- Carries two drone motors back to back at the end of an arm.
- Datum: the crossing of arm axis and rotor axis.
- Motors: mounting faces 85 mm above and below. Each has a 122 mm pad, a 70 mm spigot 4 mm deep, a bearing cover reaching 17 mm in, six M8 screws on a 100 mm circle that enter 10 mm, and twelve 10 mm vents on an 88 mm circle, 17° either side of each screw.
- Arm fitting, at 62 mm inboard: flange 110 wide × 170 high, pad 101.8 × 149.8 mm standing 3 mm proud, four 5.5 mm holes at ±28 mm across and ±80 mm up.
- Motor leads arrive along the arm and must leave sideways, to reach the windings 88 mm from the rotor axis, 45 to 65° off the arm's outward line.
- Each motor lifts 1,170 N and reacts 137 N m, in opposite senses.
- Outdoors, in rain. 96 a year.

Two parallel faces with room for leads between them suggest a box section. I take a length of extruded 6061, 110 × 170 mm, and mill it from five sides.

The walls differ by duty. Top and bottom are 11 mm, so the M8 screws get their full 10 mm of thread. The sides only tie them together and are 5 mm.

A 70 mm hole in each thick wall centres a motor and lets its bearing cover in. The twelve vents carry on through the wall, so the motor can breathe.

The outboard end is open. A scallop of 85 mm radius cuts the side walls back to 25 mm from the rotor axis at mid-height. The leads leave there, while both motor walls keep their full 124 mm length.

Inboard, a recess of 102 × 150 mm takes the fitting's pad. It is 3.5 mm deep, so the flange seats on the end face before the pad bottoms. The M5 threads run 17 mm into the ends of the thick walls.

The model, in build123d:

```python
"""Pod box. A length of extruded box section with a motor on each of its thick walls."""

from build123d import *

POD_L, POD_W, POD_H, POD_FLOOR, POD_SIDE = 124, 110, 170, 11, 5
POD_RECESS = (102, 150)
SCALLOP_R, SCALLOP_X = 85, 110
SLEEVE_PAD = 3
SLEEVE_SCREWS = [(y, z) for y in (-28, 28) for z in (-80, 80)]
SPIGOT_D = 70
BASE_CIRCLE = 100
VENT_CIRCLE = 88
VENT_D = 10
VENT_ANGLE = 17
BELOW = (Align.CENTER, Align.CENTER, Align.MAX)


def facing(at, way):
    return Location(Plane(at, z_dir=way))


def circle_of(d, count, start=0):
    return [Vector(d / 2, 0).rotate(Axis.Z, start + 360 * k / count) for k in range(count)]


def drill(places, d, depth):
    """A hole that goes down the z axis of each place."""
    with Locations(*places):
        Cylinder(d / 2, depth, align=BELOW, mode=Mode.SUBTRACT)


def rims(builder, d):
    return builder.edges().filter_by(GeomType.CIRCLE).filter_by(lambda edge: abs(edge.radius - d / 2) < 0.001)


BASE_VENTS = circle_of(VENT_CIRCLE, 6, -VENT_ANGLE) + circle_of(VENT_CIRCLE, 6, VENT_ANGLE)


def pod_section(stock=0):
    with BuildSketch() as section:
        Rectangle(POD_W, POD_H + 2 * stock)
        RectangleRounded(POD_W - 2 * POD_SIDE, POD_H - 2 * POD_FLOOR, 2, mode=Mode.SUBTRACT)
    return section.sketch


with BuildPart() as pod:
    extrude(Plane.YZ * pod_section(), POD_L / 2, both=True)
    with Locations((SCALLOP_X, 0, 0)):
        Cylinder(SCALLOP_R, POD_W, rotation=(90, 0, 0), mode=Mode.SUBTRACT)
    Hole(SPIGOT_D / 2)
    chamfer(rims(pod, SPIGOT_D).filter_by(lambda edge: abs(edge.center().Z) > POD_H / 2 - 1), 0.5)
    with PolarLocations(BASE_CIRCLE / 2, 6):
        Hole(4)
    with Locations(*BASE_VENTS):
        Hole(VENT_D / 2)
    with BuildSketch(Plane.YZ.offset(-POD_L / 2)):
        RectangleRounded(*POD_RECESS, 3.5)
    extrude(amount=SLEEVE_PAD + 0.5, mode=Mode.SUBTRACT)
    ends = [facing((-POD_L / 2, y, z), (-1, 0, 0)) for y, z in SLEEVE_SCREWS]
    drill(ends, 5, 17)
    drill(ends, 4.2, 20)

result = pod.part
```
